Forty times a year we need a guard that keeps stray lumps of charge and frozen metal out of the pump port in a melting chamber's floor, without choking a 600 L/s molecular pump. It lies on a kerb of 150 mm bore and 154 mm outside diameter round the port, and three upright posts 5 mm thick pass through it, 72.25 mm from the port's centre at 30°, 150° and 270°, to carry a roof 38 mm above. The place is in high vacuum, meets hot spatter that gets past the roof, and is cleaned by lifting the whole guard out.

Stopping lumps and passing gas pull against each other, so the open area decides the pattern. I cut 19 parallel slots, 5 mm wide at 7 mm pitch, which leaves bars of 2 mm. Together they open about 10,000 mm² of the port's π/4 × 150² = 17,700 mm², or 57%.

The sheet is only 1.5 mm thick. In high vacuum molecules fly straight from wall to wall, and a slot much shallower than its width turns few of them back.

The slots end on a circle of 134 mm. Outside them a solid rim 8 to 10 mm wide rests on the kerb and holds three 5.2 mm holes for the posts. The outside diameter of 154 mm is the kerb's, so nothing overhangs.

304 stainless bears spatter and doesn't rust when the chamber is open. The part is flat, and a laser cuts it complete, without a tool.

The part in FreeCAD (millimetres):

```python
"""Splash screen. Tops the kerb; the hood's posts pass through both, and centre them in the floor's port."""

import FreeCAD as App
import Part
from FreeCAD import Vector
from math import cos, radians, sin, sqrt

WELD_PLAY = 0.2
NECK_BORE = 150
KERB_D = 154
SCREEN_T = 1.5
SCREEN_PITCH = 7
SCREEN_FIELD = 134
HOOD_POST = 5


def polar(r, angle, z=0):
    return Vector(r * cos(radians(angle)), r * sin(radians(angle)), z)


def circle_of(d, count, start=0):
    return [polar(d / 2, start + 360 * i / count) for i in range(count)]


def slot(length, width, y, height):
    """A round-ended slot along x, centred on x = 0, of the given overall length."""
    r = width / 2
    x = length / 2 - r
    a, b = Vector(-x, y - r, 0), Vector(x, y - r, 0)
    c, d = Vector(x, y + r, 0), Vector(-x, y + r, 0)
    wire = Part.Wire([
        Part.LineSegment(a, b).toShape(),
        Part.Arc(b, Vector(x + r, y, 0), c).toShape(),
        Part.LineSegment(c, d).toShape(),
        Part.Arc(d, Vector(-x - r, y, 0), a).toShape(),
    ])
    return Part.Face(wire).extrude(Vector(0, 0, height))


HOOD_POSTS = circle_of(NECK_BORE - HOOD_POST - 0.5, 3, 30)

cuts = []
for row in range(-9, 10):
    y = SCREEN_PITCH * row
    length = 2 * round(sqrt((SCREEN_FIELD / 2) ** 2 - y ** 2))
    cuts.append(slot(length, 5, y, SCREEN_T))
for point in HOOD_POSTS:
    cuts.append(Part.makeCylinder((HOOD_POST + WELD_PLAY) / 2, SCREEN_T, point))

result = Part.makeCylinder(KERB_D / 2, SCREEN_T).cut(cuts)
Part.show(result)
```
